Two push buttons of a hand-held game need a part that returns them and carries a bought carbon pill, 2.5 x 0.5 mm, down onto a contact on the circuit board below each. From a datum midway between them on the board's top, the buttons are at (9.75, 4.75) and (-9.75, -4.75); their 3 mm pins rest 5.3 mm up and travel 1.3 mm, their skirts (9.8 to 12.2 across) then land 1.0 mm up with as much as 50 N, and fixed sleeves round them (12.7 to 14.6 across) end 0.8 mm up. The 1.6 mm board has 1.7 mm holes at (-2, 4) and (2, -4) for locating it, and 2.4 mm of room below; 100,000 a year.

Spring and pill carrier can be one piece of silicone, 40 Shore A, compression moulded over the two pills. A 1 mm sheet joins the domes. The sleeves pinch it by 0.2 mm, and the skirts land on it. It is 16 mm wide, so it reaches 0.7 beyond the sleeves.

Each dome stands 5.6 high, so its pin holds it pressed by 0.3. The pill hangs 1.4 above the board and closes after 1.1 mm, before the 1.3 mm stop. A 0.5 mm web sloping at 43 degrees from the dome's axis folds with a snap, at an estimated 1.4 N, still to be tested. The pill stands 0.15 proud of its plunger, so carbon touches first.

Channels 2 wide and 0.3 high under the sheet let air out. Two 1.6 mm pegs with 2.3 mm barbs are pulled through the board and hold the mat during assembly. A plain barb that narrowed to 0.8 mm over 2.2 mm would meet the edge of the 1.7 mm hole with its tip 1.3 mm deep, 0.3 short of the board's underside, and there would be nothing to grip. So each barb narrows to 1.4 mm over 1.3 mm and runs on as a tail of that width 8 mm long. When the barb meets the hole, 6.8 mm of tail hangs out below the board to pull on. Once the barb is through, the tail is cut off 2 mm below the board, which leaves 0.4 of the 2.4 mm of room.

The model, in CadQuery:

```python
"""Action mat."""

from math import atan2, degrees, hypot, radians, sin, tan
import cadquery as cq

BOARD_T = 1.6
ACTIONS = [(8, -24), (27.5, -14.5)]
BOARD_Z = -10.7
PRESS_Z = -5.4
PRELOAD = 0.3
MAT_T = 1
PILL_D = 2.5
PILL_T = 0.5
PILL_GAP = 1.4
VENT_W = 2
VENT_H = 0.3
PEG_D, BARB_D, BARB_L = 1.6, 2.3, 1.3  # barbed pegs button the mats to the control board
TAIL_D, TAIL_L = 1.4, 8  # pulls the barb through, then is cut off 2 mm below the board
DOME_D, DOME_TOP_D, DOME_H, DOME_WEB, DOME_ANGLE, PLUNGER_D = 6, 4.2, 1.7, 0.5, 43, 3.4
ACTION_MID = tuple((a + b) / 2 for a, b in zip(*ACTIONS))

# domes and locating pegs from the middle, rim round the domes
domes = [(x - ACTION_MID[0], y - ACTION_MID[1]) for x, y in ACTIONS]
pegs = [(-2, 4), (2, -4)]
rim = 8


def turned(points):
    """A solid turned about Z from its (radius, height) profile."""
    return cq.Workplane("XZ").polyline(points).close().revolve(360, (0, 0), (0, 1))


top, slope = PRESS_Z - BOARD_Z + PRELOAD, (DOME_D - DOME_TOP_D) / 2 / tan(radians(DOME_ANGLE))
shoulder = DOME_H + DOME_WEB / sin(radians(DOME_ANGLE))
foot_r = DOME_TOP_D / 2 + (shoulder - MAT_T) * tan(radians(DOME_ANGLE))

dome = turned([
    (0, MAT_T),
    (foot_r, MAT_T),
    (DOME_TOP_D / 2, shoulder),
    (DOME_TOP_D / 2, top),
    (0, top),
])
# hollow under the dome, round the plunger and its pill pocket
hollow = turned([
    (0, 0),
    (DOME_D / 2, 0),
    (DOME_D / 2, DOME_H - slope),
    (DOME_TOP_D / 2, DOME_H),
    (PLUNGER_D / 2, DOME_H),
    (PLUNGER_D / 2, PILL_GAP + 0.15),
    (PILL_D / 2, PILL_GAP + 0.15),
    (PILL_D / 2, PILL_GAP + PILL_T),
    (0, PILL_GAP + PILL_T),
])
# air channels
vent = cq.Workplane("XY").box(VENT_W, 2 * rim, VENT_H, centered=(True, False, False))
peg = turned([
    (0, 0),
    (PEG_D / 2, 0),
    (PEG_D / 2, -BOARD_T),
    (BARB_D / 2, -BOARD_T),
    (TAIL_D / 2, -BOARD_T - BARB_L),
    (TAIL_D / 2, -BOARD_T - BARB_L - TAIL_L),
    (0, -BOARD_T - BARB_L - TAIL_L),
])

x, y = domes[-1]
mat = (
    cq.Workplane("XY")
    .slot2D(2 * hypot(x, y) + 2 * rim, 2 * rim, degrees(atan2(y, x)))
    .extrude(MAT_T)
)
for x, y in domes:
    mat = (
        mat.union(dome.translate((x, y, 0)))
        .cut(hollow.translate((x, y, 0)))
        .cut(vent.translate((x, y, 0)))
    )
for x, y in pegs:
    mat = mat.union(peg.translate((x, y, 0)))

result = mat
```
